Twenty a year, please, of the small frame at the heart of a two-axis tilting joint. It holds a 5 mm magnet cube, with 0.3 mm rounded edges, exactly where the two axes cross. That point is the datum.

- Four pins come in along ±x and ±y. Their shoulders lie 5.025 mm from the datum, and their journals are 0.5 mm thick and 1.5 mm long. They run greased, and carry 0.5 N a pair in use, 9 N in a knock.
- Fork legs stand 5.3 mm from the datum on all four sides.
- A coil lies above and another below, 3.3 mm from the datum at the nearest. The upper one tilts about y, the lower about x, each up to 16°. Nothing may touch them.
- At 16°, ledges in the legs catch this frame's flat faces. They reach in to 4.5 mm, are 3.4 mm wide and lie 1.79 mm from the axis.

I print this in ABS, flat with the claws up, and cross-drill it in one jig so that the two axes meet.

The body is 10 mm square, which leaves 0.3 mm to each leg. The ledges fix its thickness: at 2.5 mm, it lands on them at 16°.

The cube is pushed into a 5.2 mm window from below until it meets two claws. These set its height, so no gauge is needed. The claws stand 0.4 mm above the cube, and lie along y, the axis about which the upper coil tilts. There they hardly swing toward it: 2.9 cos 16° + 0.9 sin 16° = 3.04 mm, still 0.26 mm clear.

Walls of 2.4 mm take blind holes of 0.55 mm, 1.7 mm deep. The journals don't reach the bottom, and 0.7 mm of wall closes each hole and keeps its grease in. A small countersink leads the pin in.

The model, in FreeCAD:

```python
"""Centre frame. The cube goes in from -z. The claws lie along y, the axis about which the upper coil tilts, so they hardly swing toward it."""

import FreeCAD as App
import Part
from FreeCAD import Vector

WALL = 0.9
LEAD_IN = 0.3  # chamfer at the window's lower mouth, where the cube goes in
PUSH_FIT = 0.2  # over both sides of a glued part in a printed seat
RING = 10
RING_T = 2.5
RING_CORNER = 0.3
CUBE = 5
CUBE_WINDOW = CUBE + PUSH_FIT  # it prints small, and is then snug, so that the cube can neither shift nor cock
CLAW_W, CLAW_T, CLAW_REACH = 1.8, 0.4, 0.6  # the cube is pushed home against two claws, which set its height
BEARING_D, BEARING_DEPTH, BEARING_MOUTH = 0.55, 1.7, 0.7  # in the centre frame

frame = Part.makeBox(RING, RING, RING_T, Vector(-RING / 2, -RING / 2, -RING_T / 2))
frame = frame.makeFillet(RING_CORNER, [e for e in frame.Edges if abs(e.CenterOfMass.z) < 1e-6])
frame = frame.cut(Part.makeBox(CUBE_WINDOW, CUBE_WINDOW, 2 * RING_T, Vector(-CUBE_WINDOW / 2, -CUBE_WINDOW / 2, -RING_T)))
mouth = [e for e in frame.Edges if abs(e.CenterOfMass.z + RING_T / 2) < 1e-6 and abs(e.Length - CUBE_WINDOW) < 1e-6]
frame = frame.makeChamfer(LEAD_IN, mouth)

inner = CUBE_WINDOW / 2
outer = inner + WALL
top = CUBE / 2 + CLAW_T
profile = [(outer, 0), (outer, top), (inner - CLAW_REACH, top), (inner - CLAW_REACH, CUBE / 2), (inner, CUBE / 2), (inner, 0), (outer, 0)]
claw = Part.Face(Part.makePolygon([Vector(-CLAW_W / 2, y, z) for y, z in profile])).extrude(Vector(CLAW_W, 0, 0))
frame = frame.multiFuse([claw, claw.mirror(Vector(0, 0, 0), Vector(0, 1, 0))]).removeSplitter()

for way in (Vector(1, 0, 0), Vector(0, 1, 0), Vector(-1, 0, 0), Vector(0, -1, 0)):
    frame = frame.cut(Part.makeCylinder(BEARING_D / 2, BEARING_DEPTH, way * (RING / 2), way * -1))
    frame = frame.cut(Part.makeCone(BEARING_MOUTH / 2, 0, BEARING_MOUTH / 2, way * (RING / 2), way * -1))

result = frame
Part.show(result)
```
